An M2 screw at 33 V passes down through a 2 mm earthed steel deck and must be insulated from it. Its head clamps an alumina seat that lies on the deck and, at the lower end, a 1 mm nickel strap 5 mm wide; the part to be designed fills the space between seat and strap through a 4.4 mm hole in the deck, must take the clamping force without loading the deck, and must stop the seat from lifting more than about 0.3 mm. Steel studs nearby reach 2.5 mm below the deck and the strap has to hang at least 0.5 mm lower than they do, in ultra-high vacuum with 450 °C bakes; 2,400 pieces a year.

The screw should squeeze ceramic and never bend it. The bush is therefore a straight column between seat and strap: a 4 mm neck through the deck and a 6 mm body below, with a 2.4 mm bore for the screw.

The neck is 2.3 mm long and the deck 2 mm thick. The neck therefore meets the seat directly, and the deck stays out of the clamped joint with 0.3 mm of play. If the neck were shorter than the deck is thick, the seat would be clamped over an open hole. The body's shoulder overlaps the rim of the 4.4 mm hole by 0.8 mm and holds the seat down.

With a body 3.7 mm long, the strap hangs 4 mm below the deck, 1.5 mm lower than the studs.

Alumina insulates and bears the bake. At this number it is pressed and fired. One step and a straight bore leave no undercut along the pressing axis, and 0.2 mm of play round neck and screw takes up the scatter of firing.

CAD program (build123d, mm):

```python
"""Bush. Its neck backs the seat under the terminal screw's head, so the alumina is only squeezed; its shoulder keeps the seat on the deck."""

from build123d import *

SCREWS = {2: (0.4, 2.4, 3.8, 4.6, 1.9), 2.5: (0.45, 2.9, 4.7, 5.6, 2.8), 3: (0.5, 3.4, 5.5, 6.4, 3.1)}
ROD_M = 2
BUSH_D = 6
BUSH_L = 3.7
BUSH_NECK_D = 4
BUSH_NECK_L = 2.3
UP = (Align.CENTER, Align.CENTER, Align.MIN)
M2_HOLE = SCREWS[ROD_M][1]

with BuildPart() as bush:
    Cylinder(BUSH_D / 2, BUSH_L, align=UP)
    Cylinder(BUSH_NECK_D / 2, BUSH_L + BUSH_NECK_L, align=UP)
    Hole(M2_HOLE / 2)

result = bush.part
```
